Screws and nuts inside a battery case come close to the cells. A barrier on each long side of the pack must keep metal off them for the battery's whole life. Positions are from the pack's lower corner, along and up.

- Pack side: 246 × 71 mm. Only the edges of its two cell holders are flat, the lowest 9 mm and the top 9 mm; the round cells between them lie at least 1.1 mm further in. Pack voltage: 48 V nominal.
- Nearest metal: an M4 screw tip 1.0 mm from the pack's face, at (239, 68) mm, in a nut 7.9 mm across.
- On one of the two sides, a latch's M4 screw tip also stands 2.0 mm from the face, at (239, 25) mm.
- The case lid's flange hangs 3.2 mm from the face, down to a height of 60 mm.
- A rubber frame fits closely round the lowest 6 mm of the pack.
- The case's lid lies 79 mm up.
- Vibration may rub the barrier against the metal.
- 600 a year.

The gap of 1.0 mm at the screw tip decides the thickness. Polycarbonate film of 0.5 mm leaves another 0.5 mm free, so the screw doesn't press on it. For 48 V far thinner film would insulate; the thickness is there against rubbing and a stray burr, and polycarbonate is tough enough for both.

The sheet is 246 mm long, the full pack side, which covers the screws near its end without any need to aim. It is 65 mm high and sits from 7 to 72 mm. That clears the rubber frame by 1 mm and stands 1 mm above the pack, so the upper edge of the cells is shielded where the nut sits.

Corners have a 2 mm radius, so they neither lift nor cut a lead. A steel-rule die cuts the film. The same piece fits both sides and is glued to the pack before this goes into the case. The glue holds on the upper holder's 9 mm edge and on the top 2 mm of the lower one's; between them the film bridges the cells.

The part in FreeCAD (millimetres):

```python
"""Cell insulator. Lies between the pack's side and the lid's flange, nuts and screws.
The origin is the middle of its glued face, 123 along and 39.5 up from the pack's lower corner; y points up and z away from the pack."""

import FreeCAD as App
import Part
from FreeCAD import Vector

RUBBER_T = 3
CELLS = (142, 246, 71)
INSULATOR_T = 0.5

length = CELLS[1]
width = CELLS[2] - 2 * RUBBER_T
thickness = INSULATOR_T
radius = 2

box = Part.makeBox(length, width, thickness, Vector(-length / 2, -width / 2, 0))
corners = [e for e in box.Edges if e.BoundBox.ZLength > thickness / 2]
result = box.makeFillet(radius, corners)

Part.show(result)
```
